- Closes the pulley end of a stone saw's spindle housing, keeps the roller bearing's outer ring in place, and holds the shaft seal.
- Datum: the housing's end face, 215 across, on the spindle's axis.
- Housing bore 160. The bearing's outer ring, 160 across, lies 10 inside. A 1 mm shim goes under the cap.
- The bearing's inner parts turn and must not be touched.
- Seal 90 × 110 × 12, running on a 90 sleeve at 552 rpm.
- Six M10 screws on a 188 circle.
- The pulley's hub begins 57 outside the datum.
- Grease inside; spray and slurry outside.
- 60 a year.

The seal must run true to the shaft, so the seal seat and the spigot that centres the cap have to share one axis. Turning both in one chucking gives that, from C45 bar. At this volume a casting would save little.

The spigot is 159.9 across and 11 long: 1 through the shim and 10 to the bearing. Its end is recessed to 146, so that, between the chamfers, only a ring about 4 wide touches the outer race and the rollers stay free.

The seal goes in from the bearing side, into a 110 seat 12.5 deep, and rests against a shoulder. Beyond it the bore closes to 92. That leaves 1 mm round the sleeve and keeps most of the slurry off the lip.

The flange is 20 thick and 215 across, flush with the housing, with six 11 mm holes. It ends 21 outside the housing, 36 short of the pulley.

CAD program (CadQuery, mm):

```python
"""Rear cap. z starts at the spigot's end, against the bearing, and runs outward; the datum, the housing's end face, lies at z = 10."""

import cadquery as cq

FILM = 0.05  # the play of a slip fit, on each side
HOUSING_BOSS = 215
BEARING_OD = 160
CAP_SHIM = 1  # chosen at assembly, for 0.05 to 0.1 of end play
SPIGOT_L, CAP_FLANGE_T, CAP_BOLTS, SEAL_T = 10, 20, 188, 12
SLEEVE_D = 90
M10_CLEAR = 11
EDGE = 1

REAR_CAP_L = SPIGOT_L + CAP_SHIM + CAP_FLANGE_T
CAP_RECESS, CAP_RECESS_L = 146, 4

flange_z = SPIGOT_L + CAP_SHIM
seal_z = CAP_RECESS_L + SEAL_T + 0.5
spigot_r = BEARING_OD / 2 - FILM
flange_r = HOUSING_BOSS / 2
recess_r = CAP_RECESS / 2
seal_r = (SLEEVE_D + 20) / 2
bore_r = (SLEEVE_D + 2) / 2

outside = [
    (spigot_r - EDGE, 0),
    (spigot_r, EDGE),
    (spigot_r, flange_z),
    (flange_r - EDGE, flange_z),
    (flange_r, flange_z + EDGE),
    (flange_r, REAR_CAP_L - EDGE),
    (flange_r - EDGE, REAR_CAP_L),
]
inside = [
    (recess_r + EDGE, 0),
    (recess_r, EDGE),
    (recess_r, CAP_RECESS_L),
    (seal_r + EDGE, CAP_RECESS_L),
    (seal_r, CAP_RECESS_L + EDGE),
    (seal_r, seal_z),
    (bore_r + EDGE, seal_z),
    (bore_r, seal_z + EDGE),
    (bore_r, REAR_CAP_L - EDGE),
    (bore_r + EDGE, REAR_CAP_L),
]

result = (
    cq.Workplane("XZ")
    .polyline(outside + inside[::-1])
    .close()
    .revolve(360, (0, 0, 0), (0, 1, 0))
    .faces(">Z")
    .workplane(origin=(0, 0, REAR_CAP_L))
    .polarArray(CAP_BOLTS / 2, 30, 360, 6)
    .hole(M10_CLEAR)
)
```
